Primary air enters under a sloping sill inside the stove's front wall and must reach a box above the door, which blows it down the glass. Please design the passage up each front corner of the firebox.

Datum: the point where the insides of front wall, side wall and floor meet. The top plate is 396.6 up. Sill and box end 50.2 from the side wall and are welded to your part there. A secondary-air channel butts against it 55.2 behind the front wall. The sill's underside falls from 82 above the floor at the front wall to 46 at 36 behind it. In the box, the lid's underside is 11.5 below the top plate; its sloping bottom is 101 below at the front wall and 56 at 36 behind.

The inlet that feeds both corners opens to 1,650 mm². The part faces the fire. We need 4,000 a year, half for each side.

The stove already supplies two walls of each passage, so one folded angle closes it. I use 3.04 mm S235, laser cut, with a single bend, and weld it in. The space behind it is 47 x 52 mm, about 2,460 mm². Each corner carries half the inlet's 1,650, so the duct does not throttle the air.

Air passes through a notch in the front edge of the inward leg. It is 36 deep, and its height grows from 22 at the back to 58 at the front. That gives 1,440 mm². The slanted edge stays about 10 mm below the sill, so all the air stays under it.

The same notch is cut at the other end, where it opens into the box. It starts 14 from the end, which clears the lid at 11.5. With both ends alike, the part turned over fits the opposite corner, and one blank covers all 4,000.

The part in FreeCAD (millimetres):

```python
"""Corner duct. Leads primary air from under the sill up to the air wash; turned over, it serves the other side.

Origin: half way up, on the inward leg's face toward the fire, level with the front wall's outer face.
The brief's datum lies at (50.24, 4.76, -198.3).
"""

import FreeCAD as App
import Part
from FreeCAD import Vector

FLOOR_T = 6.35
PLATE = 4.76
DUCT = 3.04
STAND_OFF, LEG_H = 10, 249
BODY_W = 610
BODY_H = 406
BODY_Z = STAND_OFF + LEG_H
FLOOR_Z = BODY_Z + DUCT  # its underside
BED_Z = FLOOR_Z + FLOOR_T
TOP_Z = BODY_Z + BODY_H
WALL_X = BODY_W / 2 - PLATE
DUCT_X, DUCT_Y = 250, 60
DUCT_WINDOW = [(0, 14), (36, 14), (36, 36), (0, 72)]  # from the front plate and from either end

half = (TOP_Z - BED_Z) / 2


def prism(points, direction):
    return Part.Face(Part.makePolygon(points + points[:1])).extrude(direction)


def nearest_edge(shape, point):
    return min(shape.Edges, key=lambda e: e.CenterOfMass.distanceToPoint(point))


# A bent sheet; the inside radius is one thickness
profile = [
    (0, PLATE),
    (DUCT, PLATE),
    (DUCT, DUCT_Y - DUCT),
    (WALL_X - DUCT_X, DUCT_Y - DUCT),
    (WALL_X - DUCT_X, DUCT_Y),
    (0, DUCT_Y),
]
part = prism([Vector(x, y, -half) for x, y in profile], Vector(0, 0, 2 * half))
part = part.makeFillet(2 * DUCT, [nearest_edge(part, Vector(0, DUCT_Y, 0))])
part = part.makeFillet(DUCT, [nearest_edge(part, Vector(DUCT, DUCT_Y - DUCT, 0))])

window = prism([Vector(0, PLATE + y, z - half) for y, z in DUCT_WINDOW], Vector(DUCT, 0, 0))

result = part.cut(window).cut(window.mirror(Vector(0, 0, 0), Vector(0, 0, 1)))
Part.show(result)
```
